A petal of a table-top flower is pulled down by a warm shape-memory spring and must lift itself when the spring cools. This part is the petal's body, its hinge and its return spring.

- Root: a blind slot 6.4 mm wide, 0.43 mm across and 2.6 mm deep, about 5 mm from the flower's axis. Its mouth lies up to 2.8 mm below the base's top, in a recess that is also 6.4 mm wide.
- The spring's head sits 17 mm from the slot's mouth, on a 9 mm square pad under the petal. Its 3.5 × 0.7 mm crosspiece must not touch this part. A silicone bead poured round the crosspiece, 6.4 mm across, passes the pull on, and must lap over this part's upper face.
- Warm: 0.18 N, 14.9 mm from the slot's mouth, holds the pad's seat about 50° flatter than the root. Cold: it rises at least 25° against 0.08 N.
- The petal's weight adds about 0.2 N·mm at the root.
- Carries a glued face of 0.3 mm card, at least 35 mm long and 25 mm wide.
- Tip within 62 mm of the axis.
- Non-conducting; 1,000 strokes; nobody holds the petal while it is warm.
- 40 a year, no tooling.

One piece of oriented PET film, 0.23 mm thick, does all three jobs. It is laser-cut flat. Only a slight 8° kink between neck and blade is set warm; the hinge strip stays flat, so all its bending is return force.

The strip is 9.3 mm wide and narrows to a 6 mm tongue for the slot and the recess above it. The root carries 0.18 × 14.9 plus 0.2 of weight, about 2.9 N·mm. Over 6 × 0.23²/6 = 0.053 mm³ that gives about 54 MPa, against a yield near 95 MPa. A sharp corner at the narrowing would add a notch in film that flexes at every stroke, so it has a 1 mm radius.

The tongue's last 2.6 mm are straight, to stand on the slot's floor, with 0.3 mm chamfers to lead it in.

A 5 mm hole in the flat neck clears the 3.5 mm crosspiece by 0.75 mm at each end, and leaves the bead a lap of 0.7 mm all round. The blade follows the card's 39 × 28 mm oval, and backs it from the kink to the tip.

The model, in build123d:

```python
"""Leaf, cut flat but drawn bent, as the warm spring holds it when nearly open.

The origin is the centre of the strip's curve, not the flower's axis. The neck lies level along +x at z = STRIP_R;
the slot's mouth is at the origin of ROOT_PLACE.
"""

import math
from build123d import *

OVAL_L, OVAL_W = 39, 28
TAB_L, TAB_W = 8, 9.3
HOLE_AT, HOLE_D = 6.8, 5
OVAL_AT = TAB_L + OVAL_L / 2 * math.sqrt(1 - (TAB_W / OVAL_W) ** 2)
FILM_T = 0.23  # 900 gauge
STRIP_R, HINGE_ARC, TONGUE_ARC = 14, 30, 16
STRIP_ARC = HINGE_ARC + TONGUE_ARC  # the free strip is flat: all of this is the return spring's load
TONGUE_W = 6
SHOULDER_R = 1  # where the tongue widens into the strip, so that no notch lies in the flexing film
TONGUE_L, TONGUE_CHAMFER = 2.6, 0.3  # its straight end, which stands in the slot
NECK_AT, NECK_L = 0.3, 12
KINK_R, KINK = 10, 8
BLADE_AT = NECK_AT + NECK_L + math.radians(KINK) * (KINK_R + FILM_T / 2)
PAD_T = 1
ROOT_PLACE = Rot(0, -STRIP_ARC, 0) * Pos(0, 0, STRIP_R)
PAD_PLACE = Pos(HOLE_AT - NECK_AT, 0, STRIP_R - PAD_T)
BLADE_PLACE = Pos(NECK_L, 0, STRIP_R - KINK_R) * Rot(0, KINK, 0) * Pos(-BLADE_AT, 0, KINK_R + FILM_T)
HOOK_PLACE = PAD_PLACE * Pos(0, 0, PAD_T)


def band(inner, thick, start, end, centre=(0, 0)):
    """Side view of a curved strip, between two slopes."""
    def at(radius, slope):
        return centre[0] - radius * math.sin(math.radians(slope)), centre[1] + radius * math.cos(math.radians(slope))

    outer, middle = inner + thick, (start + end) / 2
    with BuildSketch() as side:
        with BuildLine():
            ThreePointArc(at(inner, start), at(inner, middle), at(inner, end))
            Line(at(inner, end), at(outer, end))
            ThreePointArc(at(outer, end), at(outer, middle), at(outer, start))
            Line(at(outer, start), at(inner, start))
        make_face()
    return Plane.XZ * side.sketch


def petal_outline(start):
    with BuildSketch() as outline:
        with Locations((OVAL_AT, 0)):
            Ellipse(OVAL_L / 2, OVAL_W / 2)
        with Locations((start, 0)):
            Rectangle(OVAL_AT - start, TAB_W, align=(Align.MIN, Align.CENTER))
    return outline.sketch


kink = band(KINK_R, FILM_T, -KINK, 0, (NECK_L, STRIP_R - KINK_R))
hinge = band(STRIP_R, FILM_T, 0, HINGE_ARC)
tongue = band(STRIP_R, FILM_T, HINGE_ARC, STRIP_ARC)
outline = BLADE_PLACE * petal_outline(0)
with BuildPart() as leaf:
    # neck, kink and blade, trimmed to the petal's outline
    with BuildSketch(Plane.XY.offset(STRIP_R)):
        Rectangle(NECK_L, OVAL_L, align=(Align.MIN, Align.CENTER))
    extrude(amount=FILM_T)
    extrude(kink, OVAL_L / 2, both=True)
    with BuildSketch(Plane(BLADE_PLACE * Pos(BLADE_AT, 0, 0))):
        Rectangle(OVAL_L, OVAL_L, align=(Align.MIN, Align.CENTER))
    extrude(amount=-FILM_T)
    extrude(outline, TAB_L, both=True, mode=Mode.INTERSECT)
    # hinge strip, and the tongue with its lead-in
    extrude(hinge, TAB_W / 2, both=True)
    extrude(tongue, TONGUE_W / 2, both=True)
    shoulder = leaf.edges().filter_by(Axis.Z.located(Rot(0, -HINGE_ARC, 0)))
    fillet(shoulder.group_by(lambda edge: abs(edge.center().Y))[0], SHOULDER_R)
    with BuildSketch(Plane(ROOT_PLACE)) as end:
        Rectangle(TONGUE_L, TONGUE_W, align=(Align.MAX, Align.CENTER))
        chamfer(end.vertices().group_by(Axis.X)[0], TONGUE_CHAMFER)
    extrude(amount=FILM_T)
    # the neck hole keeps the film away from the spring's toggle
    with Locations(HOOK_PLACE):
        Hole(HOLE_D / 2)

result = leaf.part
```
